This part is the upper half of a desktop instrument's case and carries its keypad, display and main board. Datum: the keypad's centre, at the height of the seam; z up, x rearward, y left.

- Keypad 157.2 x 100.7, 1.4 thick, keys 0.3 proud, bonded on a flat bed centred at 0, 0.
- Through the bed: display frame 24.3 x 71.3 at (45, 0), front at z 16.7; 3 mm lamps at x -24.5, -34.5, -44.5, -54.5, y 30, and at (-64.5, -36.5); keypad plug, 13 x 20, at (-24, -12); air hole at (6.5, 0).
- Main board: top face at z 4.5, six 2.9 screws at x 0 and ±45, y ±44, reaching 7.9 above it.
- Lower shell: outline x -88 to 90.5, y ±65; lip 2 high, 1.25 inside it; pillars to z 6 at x ±75, y ±39, with 2.9 screws standing 7.5 out.
- Load: 100 N hand on the middle.
- Laid face down for repair.
- 1,500 a year.

The bed, bosses and rebate all face along one axis, so a single ABS moulding in a two-plate mould, parted at the seam, makes them together. Walls and bed are 2.4 mm.

The bed lies at z 17, just above the display frame, in a recess of 158 x 101.5 mm that gives the keypad 0.4 mm of play a side. At 2.5 mm deep, the recess keeps even the raised keys about 0.8 mm below the rim, so the rim touches the bench first when the shell lies face down.

Openings through the bed narrow upward by 1 degree, so the core forms them. The display frame has about 0.5 mm of room a side.

Ten bosses, 6 mm across at the end, have 2.3 mm pilot holes for the thread-forming screws. The holes run to the bed's underside, deeper than the screws reach, and the boss roots have 0.8 mm fillets. The rebate leaves 0.15 mm beside the lip and 0.4 mm above it.

CAD program (CadQuery, mm):

```python
"""Top shell."""

from math import radians, tan
import cadquery as cq

FRONT, REAR, WIDTH = -88, 90.5, 130
RIM_Z = 19.5
DRAFT, EDGE_R = 2, 2
BEVEL, BEVEL_X, BEVEL_Y = 15, 82, 55
WALL, INNER_R, INNER_DRAFT = 2.4, 1, 1
REBATE = 1.1
LIP_H = 2
PILLARS = [(x, y) for x in (-75, 75) for y in (-39, 39)]
PILLAR_Z = 6
BOSS_D, PILOT_D = 6, 2.3  # for 2.9 mm thread-forming screws
ROOT_R = 0.8  # at the foot of the bosses
RECESS_L, RECESS_W, RECESS_DEPTH = 158, 101.5, 2.5
KEYPAD_R = 0.5
WINDOW_X = 45
WINDOW_R = 2.5
KEY_X = 10
VENT_X = KEY_X - 3.5
LAMPS = [(-24.5 - 10 * n, 30) for n in range(4)] + [(-64.5, -36.5)]  # F1, F2, remote, alarm, power
LAMP_HOLE = 3.8
TAIL_AT, TAIL_SLOT = (-24, -12), (13, 20)  # the keypad's socket
FLOOR_Z = RIM_Z - RECESS_DEPTH
CEILING_Z = FLOOR_Z - WALL
LCD_FRAME = (24.3, 71.3)
LCD_FRONT = 7.6
LCD_GAP = 0.3
LCD_SPACER = 3
BOARD_T = 1.6
BOARD_SCREWS = [(x, y) for x in (-45, 0, 45) for y in (-44, 44)]
LCD_Z = FLOOR_Z - LCD_GAP - LCD_FRONT  # the frame stands in the shell's opening
BOARD_Z = LCD_Z - BOARD_T - LCD_SPACER  # the side toward the keypad; the parts hang underneath


def rounded(length, width, radius):
    return cq.Sketch().rect(length, width).vertices().fillet(radius)


def outline(inset=0, radius=0):
    """The case's outline at the seam."""
    plane = cq.Workplane("XY", origin=((FRONT + REAR) / 2, 0, 0))
    length, width = REAR - FRONT - 2 * inset, WIDTH - 2 * inset
    if radius:
        return plane.placeSketch(rounded(length, width, radius))
    return plane.rect(length, width)


def top_form(inset, radius):
    form = outline(inset).extrude(RIM_Z - inset, taper=DRAFT)
    for x, y, tilt in ((BEVEL_X, 0, (0, BEVEL, 0)), (0, BEVEL_Y, (-BEVEL, 0, 0)), (0, -BEVEL_Y, (BEVEL, 0, 0))):
        form = form.cut(
            cq.Workplane("XY", origin=(x, y, RIM_Z))
            .transformed(rotate=tilt)
            .workplane(offset=-inset)
            .rect(400, 400)
            .extrude(50)
        )
    return form.edges("not <Z").fillet(radius)


def facing_down(z):
    return cq.Workplane(cq.Plane((0, 0, z), (1, 0, 0), (0, 0, -1)))


def flared(d, height):
    """Radius of a drafted round, height away from where its diameter is d."""
    return d / 2 + height * tan(radians(INNER_DRAFT))


top = top_form(0, EDGE_R).cut(top_form(WALL, INNER_R))

# floor of the keypad's recess
top = top.union(
    facing_down(RIM_Z - 1)
    .placeSketch(rounded(RECESS_L + 2 * WALL, RECESS_W + 2 * WALL, WALL))
    .extrude(RIM_Z - 1 - CEILING_Z, taper=DRAFT)
)
top = top.cut(outline(REBATE, INNER_R).extrude(LIP_H + 0.4, taper=DRAFT))

for places, z in ((PILLARS, PILLAR_Z), (BOARD_SCREWS, BOARD_Z)):
    height = CEILING_Z - z
    root = flared(BOSS_D, height)
    boss = cq.Solid.makeCone(BOSS_D / 2, root, height)
    pilot = cq.Solid.makeCone(PILOT_D / 2 + 0.05, PILOT_D / 2 - 0.05, height)
    points = cq.Workplane("XY", origin=(0, 0, z)).pushPoints(places)
    top = (
        top.union(points.eachpoint(lambda loc: boss.moved(loc)))
        .edges("%CIRCLE")
        .filter(lambda e: abs(e.Center().z - CEILING_Z) < 1e-3 and abs(e.radius() - root) < 1e-3)
        .fillet(ROOT_R)
        .cut(points.eachpoint(lambda loc: pilot.moved(loc)))
    )

top = top.cut(
    facing_down(RIM_Z)
    .placeSketch(rounded(RECESS_L, RECESS_W, KEYPAD_R))
    .extrude(RECESS_DEPTH, taper=INNER_DRAFT)
)

window = (
    cq.Workplane("XY", origin=(WINDOW_X, 0, CEILING_Z))
    .placeSketch(rounded(LCD_FRAME[0] + 1, LCD_FRAME[1] + 1, INNER_R))
    .extrude(WALL, taper=INNER_DRAFT)
)
tail = (
    cq.Workplane("XY", origin=(*TAIL_AT, CEILING_Z))
    .placeSketch(rounded(*TAIL_SLOT, WINDOW_R))
    .extrude(WALL, taper=INNER_DRAFT)
)
holes = (
    cq.Workplane("XY", origin=(0, 0, CEILING_Z))
    .pushPoints(LAMPS + [(VENT_X, 0)])
    .circle(LAMP_HOLE / 2)
    .extrude(WALL, taper=INNER_DRAFT)
)

result = top.cut(window).cut(tail).cut(holes)
```
